In a pool robot, the track's drive pulley also turns a scrubbing brush below it. This gear links the two.

Axial datum is the outer face of the bushing's flange (27 mm across). A retaining cap, 25 mm across, faces it at 42.8 mm. The bushing is 21.0 mm outside at the datum and tapers to 20.1 at the cap.

- Pulley: 15 teeth, module 3.25, 20°, axis 60.1 mm above, teeth from 20.2 to 43.7 mm.
- Brush pinion: 13 teeth, module 2, 20°, shifted +0.25, axis 58.0 mm below, teeth from 0.2 to 11.7 mm.
- The brush turns 2.36 times per turn of the pulley.
- Between 15.7 and 18.2 mm the gear passes through an 80.5 mm hole. Beyond 21 mm the track's teeth pass 41 mm from the axis.

It runs at 41 rpm in silty water with about 1 N m, and sees 8.8 N m if the brush jams. We need 80,000 a year.

The two centre distances and the ratio leave one answer: 22 coarse teeth for the pulley and 45 fine ones for the pinion, shifted −0.25 to match it. The coarse tips are 78 mm across, which passes the 80.5 mm hole and the track. The fine ones are 93 mm across and stay behind the hole.

Acetal runs wet without grease and moulds both gears in one piece, parted where the two sets of teeth meet. A jam puts 8.8 / 0.045 = 196 N on a fine tooth. Its root is about 3.7 mm thick, 4.2 mm below the load and 11.5 mm wide, so it bends at 6 × 196 × 4.2 / (11.5 × 3.7²) = 31 MPa. Sharp roots could double that to about the 65 MPa at which acetal yields. So the fine teeth's roots are rounded to 0.5 mm: the peak is then about 1.5 × 31 = 46 MPa, and the radius fits in the 0.5 mm left under the pinion's tips.

Thick sections would sink and spoil the teeth. So the fine rim is 2.4 mm thick on a 2.1 mm web, the coarse rim thins from 2.2 mm at the web to 1.6 mm, and each coarse tooth is cored at its foot, from its open end. The core stops 1.3 mm above the root circle. Beyond it the tooth is solid, 4.9 mm thick at the pitch circle, and may still sink by some 2%, or 0.1 mm, which does little harm at 41 rpm. Nine spokes, 2.4 mm thick, tie the coarse rim to the hub. The bore starts at 21.2 mm and tapers with the bushing.

The part in build123d (millimetres):

```python
"""Brush gear. Coarse teeth under the pulley; behind them fine ones, that turn the brush's pinion.
z = 0 is the gear's inner end, 0.2 outside the outer face of the bushing's flange; z runs toward the cap."""

import math
from build123d import *

DRAFT = 0.6  # degrees, on every face along a pull
LEAN = math.tan(math.radians(DRAFT))
CORNER, ROOT = 1.2, 0.6  # radii of inside corners: between walls, and where the coarse teeth meet the face of the fine ones
CUT = Mode.SUBTRACT
MODULE = 3.25
GEAR_TEETH = 22
FINE_MODULE = 2
FINE_TEETH = 45
PINION_SHIFT = 0.25
FINE_W = 11.5
FINE_ROOT = 0.5  # radius at the fine teeth's roots, as high as the gap under the pinion's tips
GEAR_W = 42


def outline(points, grow=0.0, z=0.0):
    """A sketch through corners (x, y) or (x, y, radius), grown all round, at height z."""
    spots = [Vector(p[0], p[1], z) for p in points]
    hand = math.copysign(1, sum(a.cross(b).Z for a, b in zip(spots, spots[1:] + spots[:1])))
    turns = []
    for k, spot in enumerate(spots):
        a, b = (spot - spots[k - 1]).normalized(), (spots[(k + 1) % len(spots)] - spot).normalized()
        spot = spot + Vector(a.Y + b.Y, -a.X - b.X) * (hand * grow / (1 + a.dot(b)))
        angle = math.atan2(a.cross(b).Z, a.dot(b))
        radius = max(points[k][2] + grow * hand * math.copysign(1, angle), 0.3) if len(points[k]) > 2 else 0
        leg, sag = radius * math.tan(abs(angle) / 2), radius * (1 / math.cos(angle / 2) - 1)
        turns.append([spot - a * leg, spot + (b - a).normalized() * sag, spot + b * leg] if radius else [spot])
    edges = []
    for this, following in zip(turns, turns[1:] + turns[:1]):
        edges += [Edge.make_three_point_arc(*this)] if len(this) > 1 else []
        edges.append(Edge.make_line(this[-1], following[0]))
    return Face(Wire(edges))


def rect(x0, x1, y0, y1, radius=0):
    return [(x, y, radius) if radius else (x, y) for x, y in ((x0, y0), (x1, y0), (x1, y1), (x0, y1))]


def profile(points):
    """A sketch of (radius, z) corners, to be revolved about Z."""
    return Plane.XZ * outline(points)


def teeth(module, count, grow=0.0, z=0.0, shift=0.0):
    """A spur gear's sketch, 20 degrees, with a tooth on +x and 0.1 module of backlash. The roots are rounded."""
    pitch = module * count / 2
    base, tip, root = pitch * math.cos(math.radians(20)), pitch + module * (1 + shift) + grow, pitch - module * (1.25 - shift) + grow
    involute = lambda r: math.sqrt((r / base) ** 2 - 1) - math.acos(base / r)
    half = lambda r: (math.pi / 2 - 0.05 + 2 * shift * math.tan(math.radians(20))) / count + involute(pitch) - involute(max(r, base)) + grow / min(r, base)
    edges, blend = [], 0.3 * module if module == MODULE else FINE_ROOT
    foot, run_out = math.sqrt(root * (root + 2 * blend)), math.degrees(math.asin(blend / (root + blend)))
    start = max(base, foot)  # the fine teeth's root radius reaches past the base circle
    for k in range(count):
        spot = lambda r, side, step=0: Vector(r, 0, z).rotate(Axis.Z, math.degrees((k + step) * math.tau / count + side * half(r)))
        floor = lambda side, step=0: spot(root, side, step).rotate(Axis.Z, side * run_out)
        for side in (-1, 1):
            edges.append(Edge.make_three_point_arc(*(spot(r, side) for r in (start, (start + tip) / 2, tip))))
            edges += [Edge.make_line(spot(foot, side), spot(start, side))] if foot < base else []
            edges.append(Edge.make_tangent_arc(spot(foot, side), spot(root, side) - spot(foot, side), floor(side)))
        edges += [Edge.make_three_point_arc(spot(tip, -1), spot(tip, 0), spot(tip, 1)), Edge.make_three_point_arc(floor(1), spot(root, 0, 0.5), floor(-1, 1))]
    return Face(Wire(edges))


def ruled(sketches):
    """A ruled loft through sketches, whose flat sides are true planes."""
    faces = Solid.make_loft([sketch.outer_wire() for sketch in sketches], ruled=True).faces()
    return Solid(Shell([Face(face.outer_wire()) if face.is_planar else face for face in faces])).fix()


def drafted(points, start, end, grow=0.0, draft=DRAFT):
    """A drafted extrusion: full size at start, and shrinking toward end."""
    loss = abs(end - start) * math.tan(math.radians(draft))
    return ruled([outline(points, grow, start), outline(points, grow - loss, end)])


def inside_corners(solid, where=lambda spot: True):
    """The edges of a solid that are sharp inside corners, and whose middles pass the test."""
    normals, corners = {}, []
    for face in solid.faces():
        for edge in (edge for edge in face.edges() if edge.length > 1e-3 and where(edge.position_at(0.5))):
            normal = face.normal_at(edge.position_at(0.5))
            if normals.setdefault(edge, normal).cross(normal).dot(edge.tangent_at(0.5)) > 0.5:
                corners.append(edge)
    return corners


def feature(solids, on=Plane.XY, mode=Mode.ADD):
    """Adds or cuts solids in the piece being built, on one plane or on several."""
    add([plane.location * solid for plane in (on if isinstance(on, list) else [on]) for solid in solids], mode=mode)


def rod(diameter, start, end, draft=DRAFT):
    far = diameter / 2 - abs(end - start) * math.tan(math.radians(draft))
    return Solid.revolve(profile([(0, start), (diameter / 2, start), (far, end), (0, end)]), 360, Axis.Z)


def boss(diameter, start, end, at=((0, 0),), on=Plane.XY, mode=Mode.ADD, draft=DRAFT):
    """Feature: a round boss or pocket, of that diameter at start and shrinking toward end."""
    solid = rod(diameter, start, end, draft)
    feature([Pos(*spot) * solid for spot in at], on, mode)


def toothed(module, count, start, end, shift=0.0):
    """Teeth with draft, full size at start."""
    return ruled([teeth(module, count, 0, start, shift), teeth(module, count, -abs(end - start) * LEAN, end, shift)])


rim = MODULE * (GEAR_TEETH / 2 - 1.25) - 1.9
on_web = lambda spot: abs(spot.Z - FINE_W) < 0.01
hollow = [(rim - 1, -1.5), (rim + 3.2, -1, 0.9), (rim + 3.2, 1, 0.9), (rim - 1, 1.5)]
core = drafted(hollow, GEAR_W, FINE_W + CORNER + 0.3)
spokes = [Rot(0, 0, 40 * k) * drafted(rect(11, rim + 0.8, -1.2, 1.2), FINE_W, GEAR_W - 4) for k in range(9)]
with BuildPart() as gear:
    add(toothed(FINE_MODULE, FINE_TEETH, FINE_W, 0, -PINION_SHIFT))
    add(toothed(MODULE, GEAR_TEETH, FINE_W, GEAR_W), rotation=(0, 0, 180 / GEAR_TEETH))
    fillet(inside_corners(gear.part, on_web), ROOT)
    boss(2 * rim - 0.7, FINE_W, GEAR_W + 1, mode=CUT, draft=-DRAFT)
    boss(79.2, 0, FINE_W - 2.1, mode=CUT)
    boss(26.4, FINE_W, GEAR_W)
    boss(26.4, FINE_W, 0)
    add(spokes)
    fillet(inside_corners(gear.part, lambda spot: FINE_W - 3 < spot.Z < GEAR_W - 5), CORNER)
    feature([Rot(0, 0, 360 * (k + 0.5) / GEAR_TEETH) * core for k in range(GEAR_TEETH)], mode=CUT)  # the coarse teeth are cored at the foot
    add(spokes)
    boss(21.2, 0, GEAR_W, mode=CUT)

result = gear.part
```
